A vacuum gripper's flat lid, 380 x 250 mm with 5 mm corners, closes a box whose rim is 12 mm wide and whose inner corners have a 12 mm radius. The joint must hold a vacuum of 75 kPa and keep out dust. Seen from the centre, twelve M4 screws pass through it: eight at ±55 and ±165 mm along and ±119 mm across, four at ±184 mm along and ±55 mm across. The design gap between lid and rim is 0.8 mm. Design the seal for it. The yearly need is 200, plus spares.

A flat ring of 1 mm NBR sheet fills the 0.8 mm gap with 20 % squeeze, enough to seal faces that are only milled or cut. A cord would need a groove, and the 12 mm rim already holds the screws.

The outside is 379 x 249 mm, half a millimetre inside the lid's edge all round, so that the loose ring stays under the lid in spite of the play in its screw holes. Squeezed rubber keeps its volume: at 20 % the band spreads from 11.5 to 14.4 mm, some 1.4 mm to either side, and so stands out about 0.9 mm past the lid. That does the seal no harm, and can be trimmed flush with a knife. The inside follows the rim at 356 x 226 mm with 12 mm corners. That leaves a band of 11.5 mm.

The twelve screw holes are 4.5 mm wide and leave more than 3 mm of rubber on either side. The ring is cut by laser, since a few hundred a year do not call for a knife tool.

The model, in CadQuery:

```python
"""Lid gasket."""

import cadquery as cq

GASKET_T = 1
GRIPPER_L = 380
GRIPPER_W = 250
CHAMBER_WALL = 12
CHAMBER_R = 12
CLEARANCE = {2.5: 2.9, 3: 3.4, 4: 4.5, 5: 5.5, 6: 6.6, 8: 9, 10: 11, 12: 13.5}


def rounded_plate(length, width, radius):
    return cq.Workplane("XY").rect(length, width).extrude(GASKET_T).edges("|Z").fillet(radius)


LID_SCREWS = [(x, side * (GRIPPER_W - CHAMBER_WALL) / 2) for x in (-165, -55, 55, 165) for side in (1, -1)] + [(side * (GRIPPER_L - CHAMBER_WALL) / 2, y) for y in (-55, 55) for side in (1, -1)]

opening = rounded_plate(GRIPPER_L - 2 * CHAMBER_WALL, GRIPPER_W - 2 * CHAMBER_WALL, CHAMBER_R)
screw_holes = cq.Workplane("XY").pushPoints(LID_SCREWS).circle(CLEARANCE[4] / 2).extrude(GASKET_T)

gasket = rounded_plate(GRIPPER_L - 1, GRIPPER_W - 1, 5).cut(opening).cut(screw_holes)

result = gasket
```
